Under the body of a driverless truck, a wall on each side separates the steered drive wheel from a caster and ties the decks above them to the mast wall. Heights count from the floor, x from the fork face, y from the centre line.

Requirements:
- Join the mast wall at x = 238, the underside of the drive deck at z = 302, and the caster's plate, whose underside is at z = 160.
- Clear the steering pinion, which reaches out to y = 165, and the caster wheel, which swings in to y = 184 below z = 125.
- Hold the front skirt, whose inner face is at x = 494, by an M8 screw at y = 177.5, z = 182.
- Pass under a guard plate at z = 204 that covers everything ahead of x = 478.
- Carry up to 4 kN upward, from the deck at x = 328 or the caster at x = 338.
- 600 a year.

Two neighbours set the position: the pinion ends at y = 165, so the wall's inner face is at 170. It is laser-cut from 15 mm S355. The thickness comes from the skirt's screw, which goes into the front edge: an M8 thread leaves 3.5 mm of steel on either side.

The lower edge stays at z = 160, level with the caster plate's underside. Carried further down, a wall out to y = 185 would meet the caster wheel's swing.

Between z = 160 and 302 the wall is 142 deep. Taking 4 kN at 100 mm from the mast wall, it sees 0.4 kN m / 50,400 mm³ = 8 MPa, so strength decides nothing here. Ahead of x = 455 it drops to a nose 41 high, which ends 3 mm below the guard plate and reaches the skirt. The screw hole is drilled 22 deep and tapped.

The model, in FreeCAD:

```python
"""Web. Wall between the drive wheel and a caster

Drawn lying flat: x counts from the fork face, y is the height from the floor, and z runs through the thickness from one face.
"""

import math

import FreeCAD as App
import Part
from FreeCAD import Vector

MAST_FRONT = 230
BULKHEAD_T = 8
WALL_X = MAST_FRONT + BULKHEAD_T
WEB_T = 15
CASTER_TOP = 160
SEAT_Z, SEAT_T = 322, 20
SKIRT_T = 6
SKIRT_FRONT = 500
SKIRT_FRONT_Z = 182
GUARD_Z = 204

nose = SKIRT_FRONT - SKIRT_T
top = SEAT_Z - SEAT_T
step_x, step_y, radius = 455, GUARD_Z - 3, 8

# Outline, with the inner corner of the step rounded
sides = Part.makePolygon([
    Vector(step_x, step_y + radius, 0),
    Vector(step_x, top, 0),
    Vector(WALL_X, top, 0),
    Vector(WALL_X, CASTER_TOP, 0),
    Vector(nose, CASTER_TOP, 0),
    Vector(nose, step_y, 0),
    Vector(step_x + radius, step_y, 0),
])
mid = radius * (1 - math.sqrt(0.5))
corner = Part.Arc(
    Vector(step_x + radius, step_y, 0),
    Vector(step_x + mid, step_y + mid, 0),
    Vector(step_x, step_y + radius, 0),
).toShape()
web = Part.Face(Part.Wire(sides.Edges + [corner])).extrude(Vector(0, 0, WEB_T))

# Blind hole into the nose
hole = Part.makeCylinder(8 / 2, 22, Vector(nose, SKIRT_FRONT_Z, WEB_T / 2), Vector(-1, 0, 0))

result = web.cut(hole)
Part.show(result)
```
